At eight places along a robot arm the cable harness is held in a split rubber bush. This part holds the bush down; that makes 12,000 a year, all alike.

The bush is a 38 × 38 mm block where it is gripped, 20 mm long in the cable's direction, with a 3 mm lip at each end that stands out past the block. It sits on a flat face of cast metal or thick sheet, at least 80 mm long across the cable and 24 mm wide. Taking the bush's centre line as datum, screws may go anywhere on that face beside it.

The harness must not creep through the bush while the arm swings, though each clamp carries only a kilogram or so of cable. A fitter must be able to open it with one key. Oil mist, weld dust, indoor use.

At 12,000 a year a progressive die pays, so the part is a plain strip that is pierced, notched, bent four times and cut off. DC01, 2 mm thick, takes the 2 mm inside bends easily; paint protects it.

The strip is 20 mm wide, so it lies between the bush's lips, which stop the bush from walking out. Inside, the hat is 38 mm wide but only 37.6 mm high. When the feet are screwed down the rubber is squeezed by 0.4 mm and closes on the cables.

The feet end 40 mm from the centre line, flush with the ends of the shortest face. Each has a 6.6 mm hole for an M6 screw, 32 mm from the centre line. The outside of the upright wall is at 21 mm, so a 10 mm screw head clears the bend, and 4.7 mm of metal remains at the foot's end.

The part in CadQuery (millimetres):

```python
"""Saddle. The origin is on the face under the feet, 19 mm below the bush's centre line; the cable runs along y, and z points away from the face."""

import cadquery as cq

inside, w, t, foot, screws, squeeze = 38, 20, 2, 40, 64, 0.4
bend = 1  # the bends' inside radius in thicknesses
clearance = 6.6  # M6
FEET = [(-screws / 2, 0), (screws / 2, 0)]

half, high = inside / 2, inside - squeeze

# A bent strip: its face along the line of corners, its thickness to the left
line = [(-foot, 0), (-half, 0), (-half, high), (half, high), (half, 0), (foot, 0)]
left = [(-foot, t), (-half - t, t), (-half - t, high + t), (half + t, high + t), (half + t, t), (foot, t)]

saddle = cq.Workplane("XZ").polyline(line + left[::-1]).close().extrude(w / 2, both=True)

# inside of the bends
saddle = (
    saddle.edges("|Y")
    .filter(lambda e: abs(e.Center().x) < half + 2 * t and t / 2 < e.Center().z < high + t / 2)
    .fillet(bend * t)
)

# outside of the bends
saddle = (
    saddle.edges("|Y")
    .filter(lambda e: abs(e.Center().x) < half + 2 * t and not t / 2 < e.Center().z < high + t / 2)
    .fillet((bend + 1) * t)
)

screw_holes = cq.Workplane("XY").pushPoints(FEET).circle(clearance / 2).extrude(t)

result = saddle.cut(screw_holes)
```
